Grip for the driven wheels of a 450 g indoor robot.
- Datum: axle and the wheel's middle plane. The axle runs 35 mm above the floor.
- The wheel offers a plain drum 64.6 mm across and 8.8 wide, open at both edges down to 59.6 mm.
- The wheel turns in a slot of the base that ends 7.2 mm outboard and 9.3 mm inboard of the middle plane.
- Each tyre carries about 2 N and must push with 1.4 N on a table or paper; 52 N presses on it when somebody leans on the robot.
- It mustn't creep round or walk off the drum in turns on the spot. Pupils fit it by hand.
- We need 12,000 a year.

Pushing with 1.4 N under 2 N of weight asks for a friction of 0.7. Natural rubber gives that on a clean table, so I press and cure it in a mould.

The seat is moulded at 63.3 mm, 1.3 mm smaller than the drum. That is a stretch of 2%, enough to grip without adhesive and easy for a pupil's fingers. A lip 1.4 mm thick at each side hooks over the drum's edge, which keeps the tyre on when the robot turns on the spot and drags it sideways.

The stretch pushes the tread out as well. A tyre moulded at 70 mm measures about 71.2 mm on the drum, and the axle then runs 35.6 mm above the floor, 0.6 mm too high. So I mould the outside (TYRE_D) at 68.8 mm; on the drum it measures 70 mm, which puts the axle at 35 mm.

At 11.6 mm wide it leaves 1.4 mm to the nearer end of the slot. Rounded shoulders of 0.9 mm ease the sideways scrub.

The tread has 80 arrow-shaped grooves, 0.86 mm wide (1.2 mm measured round the tyre) and only 0.5 mm deep, so the ribs between them stay stiff. As the grooves are swept, several cross the contact at once and the wheel runs smoothly.

The part in CadQuery (millimetres):

```python
"""Tyre."""

import cadquery as cq

TYRE_D, TYRE_W, TYRE_LIP_D, TYRE_SHOULDER = 68.8, 11.6, 61.6, 0.9  # as moulded; the rim stretches the outside to 70
TYRE_STRETCH = 1.3  # on the diameter; the seat is drawn as moulded, inside the rim that stretches it
TREADS, TREAD_W, TREAD_DEEP, TREAD_SWEEP, TREAD_BAND = 80, 1.2, 0.5, 4.6, 9.4
RIM_D = 64.6
RIM_W = 8.8

r, half, lip, seat = TYRE_D / 2, TYRE_W / 2, TYRE_LIP_D / 2, (RIM_D - TYRE_STRETCH) / 2
run, back = TREAD_BAND / 2, TREAD_SWEEP / 2

section = (
    cq.Sketch()
    .polygon([
        (lip, -half), (r, -half), (r, half), (lip, half), (lip, RIM_W / 2),
        (seat, RIM_W / 2), (seat, -RIM_W / 2), (lip, -RIM_W / 2), (lip, -half),
    ])
    .vertices(">X")
    .fillet(TYRE_SHOULDER)
)
tyre = cq.Workplane("XZ").placeSketch(section).revolve(360, (0, 0, 0), (0, 1, 0))

groove = (
    cq.Workplane("YZ", origin=(r - TREAD_DEEP, 0, 0))
    .polyline([
        (-back, 0), (back, run), (back + TREAD_W, run),
        (TREAD_W - back, 0), (back + TREAD_W, -run), (back, -run),
    ])
    .close()
    .extrude(2 * TREAD_DEEP)
)
grooves = (
    cq.Workplane("XY")
    .polarArray(0, 0, 360, TREADS)
    .eachpoint(lambda loc: groove.val().moved(loc))
)

result = tyre.cut(grooves)
```
